This open box holds a glass lifter's electrics: a 156 × 84 mm relay board on six press-in standoffs, a vacuum distributor block on the floor, and a sloping control panel in its lid. It sits against the frame's outer side, on M6 screws 130 mm apart, 20 and 105 mm out from that side; a vacuum switch 19 mm across flats screws into the frame 25 mm above the floor's underside, a 40 mm gauge and an M16 cable gland go in the left end, and other cables arrive from below. A handrail runs 179 mm out and the mast sweeps past 136 mm up, where fingers need 25 mm; the hall is dusty, and 300 are made a year.

One blank of 1.5 mm DC01, cut by laser and folded up on four sides, makes the tray without welding. It is 266 mm wide, 142 deep and 108.5 high, which leaves about 26 mm under the mast once the lid is on.

The outer wall stops at 73 mm and the end walls are cut at 45 degrees to meet it, which makes room for the sloping panel. Each end wall also has a 20 mm flange along the top, with clinch nuts for the lid's screws.

The wall on the frame has a 24 mm hole. The switch measures 22 mm across its corners, so it passes through and can be changed with the box in place.

Three 20 mm holes in the floor take grommets for the cables. The gauge and gland have plain round holes in the left end. Powder coating finishes it. Folding leaves a gap about 2 mm wide at each of the floor's four corners, and one 3 mm high and up to 4 mm wide at both ends of each flange, under the lid, which would let the hall's dust in; all eight are filled with sealant after coating, those at the flanges flush, so that the lid still seats. The grommets' 15 mm bores are wider than what passes through them, and are packed with sealing putty once the cables are laid.

CAD program (OpenSCAD, mm):

```openscad
// Control box.

$fn = 96;
eps = 0.1;

TUBE = 50;
SHEET = 1.5;
BEND_R = 1.5;
LID_GAP = 0.2;
FOLD = SHEET + BEND_R;
BOX_H = 108.5;
END_BOX_W = 266;
CONTROL_D = 142;
SLANT = 35;
LID_FLANGE = 20;
BRACKET_X = 65;
BRACKET_HOLES = [20, 105];
FLOOR_SCREWS = [for (x = [-BRACKET_X, BRACKET_X], y = BRACKET_HOLES) [x, y]];
TANK_Z = TUBE / 2;  // the frame's vacuum switch comes through the inner wall
TANK_HOLE = 24;
CLINCH_HOLE = 5.4;
STANDOFF_HOLE = 4.2;
GROMMET_HOLE = 20;
PANEL_HOLE = 16.2;
M6_HOLE = 6.6;
SKIRT_DROP = 12;  // the lid is also screwed to the outer wall, which it stiffens
APRON_X = 45;
CONTROL_GROMMETS = [[-100, 22], [32, 20], [100, 22]];
GLAND = [22, 68];
GAUGE = [72, 72];  // in the left end, where the lifter's air cylinders, which pass over the lid, don't hide it
GAUGE_D = 40;
SENSE_BLOCK = [104, 88];
SENSE_FEET = [-36, 36];
BOARD_Y = 84;
BOARD_HOLES = [for (x = [-73, 33, 73], y = [-37, 37]) [x, y]];

function sized(places, d) = [for (p = places) [p.x, p.y, d]];

function arc(c, r, from, to) =
    let (n = $fn / 4)
    [for (i = [0:n]) let (a = from + (to - from) * i / n) c + r * [cos(a), sin(a)]];

// Extrudes a (y, z) profile from x = start to x = end.
module along_x(start, end) {
    translate([start, 0, 0]) rotate([90, 0, 90]) linear_extrude(end - start) children();
}

// Extrudes an (x, z) profile from y = start to y = end.
module along_y(start, end) {
    translate([0, end, 0]) rotate([90, 0, 0]) linear_extrude(end - start) children();
}

// The floor with a bend at either side, from 0 to width.
module folded_floor(width) {
    l = [FOLD, FOLD];
    r = [width - FOLD, FOLD];
    polygon(concat(
        [[0, FOLD + 1]],
        arc(l, FOLD, 180, 270),
        arc(r, FOLD, 270, 360),
        [[width, FOLD + 1], [width - SHEET, FOLD + 1]],
        arc(r, BEND_R, 360, 270),
        arc(l, BEND_R, 270, 180),
        [[SHEET, FOLD + 1]]
    ));
}

// The flange for the lid, bent in from the top of the right end wall.
module folded_flange(width) {
    c = [width / 2 - FOLD, BOX_H - FOLD];
    tip = width / 2 - LID_FLANGE;
    polygon(concat(
        [[width / 2, BOX_H - FOLD - 1]],
        arc(c, FOLD, 0, 90),
        [[tip, BOX_H], [tip, BOX_H - SHEET]],
        arc(c, BEND_R, 90, 0),
        [[width / 2 - SHEET, BOX_H - FOLD - 1]]
    ));
}

function lid_screws(depth) =
    [for (x = [-1, 1], y = [12, depth - SLANT - 12]) [x * (END_BOX_W / 2 - 11), y]];

function apron_screws(slant) = [for (x = [-APRON_X, APRON_X]) [x, BOX_H - slant - SKIRT_DROP]];

function outer_height(slant) = BOX_H - slant - 0.4;

// The outline (y, z) of a tray's end wall above its bend.
module end_wall(depth, slant) {
    top = BOX_H - FOLD;
    polygon([
        [FOLD, FOLD], [depth - FOLD, FOLD], [depth - FOLD, FOLD + 2], [depth, FOLD + 2],
        [depth, outer_height(slant)], [depth - slant + FOLD - 0.4, top],
        [0, top], [0, FOLD + 2], [FOLD, FOLD + 2]
    ]);
}

// The outline (x, z) of a tray's inner or outer wall above its bend.
module long_wall(width, height) {
    foot = width / 2 - FOLD;
    edge = width / 2 - SHEET - LID_GAP;
    polygon([
        [-foot, FOLD], [foot, FOLD], [foot, FOLD + 2], [edge, FOLD + 2],
        [edge, height], [-edge, height], [-edge, FOLD + 2], [-foot, FOLD + 2]
    ]);
}

module holes(list) {
    for (h = list) translate([h.x, h.y]) circle(d = h[2]);
}

// A folded tray with flanges for a slanted lid. Holes: [x, y, d] in the floor, [y, z, d] in the left end wall.
module tray(width, depth, slant, floor_holes, left) {
    difference() {
        union() {
            along_x(FOLD - width / 2, width / 2 - FOLD) folded_floor(depth);
            along_y(FOLD, depth - FOLD) translate([-width / 2, 0]) folded_floor(width);

            // inner wall
            along_y(0, SHEET) difference() {
                long_wall(width, BOX_H);
                holes([[0, TANK_Z, TANK_HOLE]]);
            }
            // outer wall
            along_y(depth - SHEET, depth) difference() {
                long_wall(width, outer_height(slant));
                holes(sized(apron_screws(slant), CLINCH_HOLE));
            }
            // end walls
            along_x(-width / 2, SHEET - width / 2) difference() {
                end_wall(depth, slant);
                holes(left);
            }
            along_x(width / 2 - SHEET, width / 2) end_wall(depth, slant);

            for (s = [0, 1])
                mirror([s, 0, 0]) along_y(FOLD, depth - slant - 1) folded_flange(width);
        }
        translate([0, 0, -eps]) linear_extrude(SHEET + 2 * eps) holes(floor_holes);
        translate([0, 0, BOX_H - SHEET - eps]) linear_extrude(SHEET + 2 * eps)
            holes(sized(lid_screws(depth), CLINCH_HOLE));
    }
}

STANDOFFS = [for (p = BOARD_HOLES) [p.x, BOARD_Y + p.y]];
SENSE_SCREWS = [for (y = SENSE_FEET) [SENSE_BLOCK.x, SENSE_BLOCK.y + y]];
FIXING = sized(FLOOR_SCREWS, M6_HOLE);

// the gaps at the floor's corners and the flanges' ends are filled with sealant after coating
tray(
    width = END_BOX_W,
    depth = CONTROL_D,
    slant = SLANT,
    floor_holes = concat(
        FIXING,
        sized(STANDOFFS, STANDOFF_HOLE),
        sized(SENSE_SCREWS, CLINCH_HOLE),
        sized(CONTROL_GROMMETS, GROMMET_HOLE)
    ),
    left = concat(sized([GLAND], PANEL_HOLE), sized([GAUGE], GAUGE_D + 0.5))
);
```
